Design the lower plate of a welded bracket that holds a field robot's rear leg. Take x forward and y outward, from the point below the leg's upper end. The leg, 40 mm square, passes through the plate near x = -54, raked 8 degrees in the fore-and-aft plane, and needs 0.5 mm a side for its coating.

Two upright cheeks, 4 mm thick, stand on the plate beside the leg, with inner faces at y = ±20.5 and feet from x = -78 to -25. A 25 mm square strut stands at (-40, -78), leaning 20.7 degrees inward and slightly forward, and is welded all round. A web, 3 mm thick and 72 mm high, stands on the plate from the inner cheek to the strut, and is welded to all three. If the wheel catches in a furrow, the leg presses on the plate with up to 2.7 kN fore and aft or 1.7 kN sideways. It is used outdoors. The robot has a left and a right bracket, so 24 plates a year.

The leg's window decides this plate. Cut level, a 41 mm opening for a leg raked 8 degrees grows to 41 / cos 8° = 41.4; a straight cut through 6 mm adds 6 x tan 8° = 0.8. So the window is 42.2 long and 41 wide.

The outline follows the welds. It stands 5.5 mm outside each cheek and at least 4 mm outside the strut's foot, enough for a fillet. A tongue carries the strut and the web, which keeps the tongue from bending under the strut's load, and the rest is cut away.

I laser cut it from 6 mm 6061-T6, which welds to the rest of the bracket. Sideways, 1.7 kN on a 40 x 6 edge is 7 MPa, and the cheek is welded right beside that edge. Fore and aft, 2.7 kN enters next to the cheeks and shears the 9 mm strip behind the window at 25 MPa. A 6 mm hole under the strut vents the closing weld and drains the tube. The plate is flat, so turned over it serves the other side.

The model, in CadQuery:

```python
"""Rear foot plate."""

import math
import cadquery as cq

DECK_Z = 1190
PLATE_T = 6
HEAD_T = 8
BRACKET_Z = 797  # underside of the foot plates
FOOT_TOP, HEAD_Z = BRACKET_Z + PLATE_T, DECK_Z - HEAD_T
BRACKET_H = HEAD_Z - FOOT_TOP
STRUT_VENT_D = 6  # in the foot plate under each strut: it vents the closing weld, and drains the tube
LEG_PLAY = 0.5  # a side; the powder coats leave 0.68 in all, of which tube and laser may take 0.5
REAR_LEG = 40
RAKE = 8
REAR_FOOT_X = -(BRACKET_H + PLATE_T / 2) * math.tan(math.radians(RAKE))  # where the leg passes the foot plate
REAR_STRUT = ((-40, -78), (10, -212))

rake = math.radians(RAKE)
leg_window = (
    cq.Workplane("XY")
    .center(REAR_FOOT_X, 0)
    .rect((REAR_LEG + 2 * LEG_PLAY) / math.cos(rake) + PLATE_T * math.tan(rake), REAR_LEG + 2 * LEG_PLAY)
    .extrude(PLATE_T)
    .edges("|Z")
    .fillet(1.5)
)
plate = (
    cq.Workplane("XY")
    .polyline([(-84, 30), (-19, 30), (-19, -99), (-62, -99), (-66, -30), (-84, -30)])
    .close()
    .extrude(PLATE_T)
    .edges("|Z")
    .fillet(4)
    .cut(leg_window)
    .faces(">Z")
    .workplane(origin=(0, 0, 0))
    .pushPoints([REAR_STRUT[0]])
    .hole(STRUT_VENT_D)
)

result = plate
```
